- Grips the outside of a steel pipe; two work face to face across the chuck's axis.
- Pipe: 60 to 610 mm outside diameter, bare or scaled.
- Bolted on a flat slider, 200 mm wide and 120 mm long in the direction of travel. It has two M16 tapped holes, 136 mm apart, 22 mm from its inner edge. That edge can move between 32 and 325 mm from the axis.
- Clamping force: 36 kN for each jaw.
- The pipe must not slip under 3 kN m at 159 mm diameter and over.
- Each also carries half of 10 kN of pipe weight and the welding current.
- Heat and spatter. 60 pieces a year, and they should be easy to change.

One jaw must centre every size, so I use a flat V of 140 degrees, 170 mm wide. On a 60 mm pipe the facing tips still stay some 6 mm apart; a much wider V would make them meet.

At 159 mm, the four lines of contact press with about 77 kN in all, at a radius of 79.5 mm. Holding 3 kN m needs a grip factor of 0.49, which smooth steel won't give. Each flank therefore has ten gaps at 7.2 mm pitch that leave crests 1 mm wide. They must bite into pipe steel, so the jaw is C45, hardened to 48 HRC. From about 460 mm up, the pipe rests on the rounded tips beyond the teeth. There the radius is so large that a factor under 0.2 holds.

The shape is flat, 25 mm thick, so outline and teeth are laser-cut in one go. Two 17.5 mm holes take the M16 bolts. It stays bare for the current.

CAD program (FreeCAD, mm):

```python
"""Jaw."""

import FreeCAD as App
import Part
from FreeCAD import Vector
from math import cos, radians, sin, tan

BOTH = (-1, 1)
CLEAR = {3: 3.4, 4: 4.5, 5: 5.5, 6: 6.6, 8: 9, 10: 11, 12: 13.5, 16: 17.5}  # clearance holes, ISO 273

JAW_W, JAW_T, JAW_VEE, JAW_BACK, JAW_BOLT = 170, 25, 20, 50, (22, 68)
JAW_TOOTH, JAW_TEETH = (7.2, 2.5, 1), 11  # pitch, depth and crest; with 36 kN on each jaw the hardened teeth are to hold 3000 N m on a 159 pipe


def outline(points, radius):
    """A face in XY with every corner rounded to radius."""
    points = [Vector(x, y, 0) for x, y in points]
    arcs = []
    for i, corner in enumerate(points):
        back = (points[i - 1] - corner).normalize()
        ahead = (points[(i + 1) % len(points)] - corner).normalize()
        half = back.getAngle(ahead) / 2
        setback = radius / tan(half)
        inward = (back + ahead).normalize()
        arcs.append((corner + back * setback, corner + inward * (radius / sin(half) - radius), corner + ahead * setback))
    edges = []
    for i, (start, middle, end) in enumerate(arcs):
        edges.append(Part.Arc(start, middle, end).toShape())
        edges.append(Part.LineSegment(end, arcs[(i + 1) % len(arcs)][0]).toShape())
    return Part.Face(Part.Wire(edges))


tip, (pitch, deep, crest) = -JAW_W / 2 * tan(radians(JAW_VEE)), JAW_TOOTH
flank = lambda along, into, s: (into * cos(radians(JAW_VEE)) - along * sin(radians(JAW_VEE)), s * (along * cos(radians(JAW_VEE)) + into * sin(radians(JAW_VEE))))

jaw = outline([(0, 0), (tip, -JAW_W / 2), (JAW_BACK - 12, -JAW_W / 2), (JAW_BACK, -45), (JAW_BACK, 45), (JAW_BACK - 12, JAW_W / 2), (tip, JAW_W / 2)], 5).extrude(Vector(0, 0, JAW_T))
cuts = []
for s in BOTH:
    for k in range(1, JAW_TEETH):  # the gaps between the teeth
        middle = (k + 0.5) * pitch
        gap = [(middle - pitch + crest, -deep), (middle, deep), (middle + pitch - crest, -deep)]
        cuts.append(outline([flank(*p, s) for p in gap], 0.8).extrude(Vector(0, 0, JAW_T)))
    cuts.append(Part.makeCylinder(CLEAR[16] / 2, JAW_T, Vector(JAW_BOLT[0], s * JAW_BOLT[1], 0)))

result = jaw.cut(cuts)
Part.show(result)
```
